- Both forks of a pallet stacker hang on this part, which slides in from the side and out again to change them.
- Measured from the truck's centre line, each side has two carriage lugs at 181.5 and 333.5 mm and two fork hangers at 165 and 350 mm. All are 15 mm plates with 28.6 mm eyes.
- Grub screws in the lugs press on it from above.
- End stops sit against its ends at 412 mm on each side, each held by an M8 screw that reaches 16 mm in.
- Load: 1,500 kg, 602 mm in front of the eyes. The forks' heels bear on the carriage 351 mm lower.
- It doesn't turn. Indoors.
- 300 a year.

The heels turn the load into a pull: 14.7 kN x 602 / 351 = 25.2 kN forward. With the 14.7 kN of weight that makes 29 kN, or 7.3 kN at each of four hangers.

Every hanger stands right beside a lug, 16.5 mm from centre to centre, so the shaft bends little. At 28 mm, which slides in the 28.6 mm eyes, bending is 7,300 x 16.5 / 2,155 = 56 MPa. 42CrMo4 leaves a wide margin for a pallet off centre or a jolt, and stands up to the grub screws better than mild steel.

Bright bar comes true enough to slide, so it is only sawn to 824 mm, chamfered and blackened; paint would scrape off in the eyes. Square ends would catch in the eight eyes, which leave only 0.3 mm all round, and their sharp edges would cut hands. So each end has a 1 mm chamfer: its face, 26 mm across, enters an eye with 1.3 mm all round, and still seats the end stop. Each end has an M8 thread, 18 mm deep, for its stop's screw.

CAD program (OpenSCAD, mm):

```openscad
// Cross shaft.

$fn = 96;

SIDES = [-1, 1];
PITCH = 1.25;  // M8 coarse
SHAFT_D = 28;
SHAFT_HALF = 412;
eps = 0.01;

// A solid bar about the z axis; the chamfer breaks its corners.
module bar(d, z0, z1, chamfer) {
    b = d / 2;
    c = chamfer;
    rotate_extrude()
        polygon([[0, z0], [b - c, z0], [b, z0 + c], [b, z1 - c], [b - c, z1], [0, z1]]);
}

// Drilled down from the origin, with a conical bottom.
module blind_hole(d, depth) {
    rotate_extrude()
        polygon([[0, eps], [0, -depth - 0.3 * d], [d / 2, -depth], [d / 2, eps]]);
}

module tapped_blind(d, depth, pitch) {
    blind_hole(d - pitch, depth + 3 * pitch);
    translate([0, 0, -depth])
        cylinder(d = d, h = depth + eps);
}

difference() {
    bar(SHAFT_D, -SHAFT_HALF, SHAFT_HALF, 1);  // the chamfers lead it into the eyes
    for (s = SIDES)
        rotate([s < 0 ? 180 : 0, 0, 0])
            translate([0, 0, SHAFT_HALF])
                tapped_blind(8, 18, PITCH);
}
```
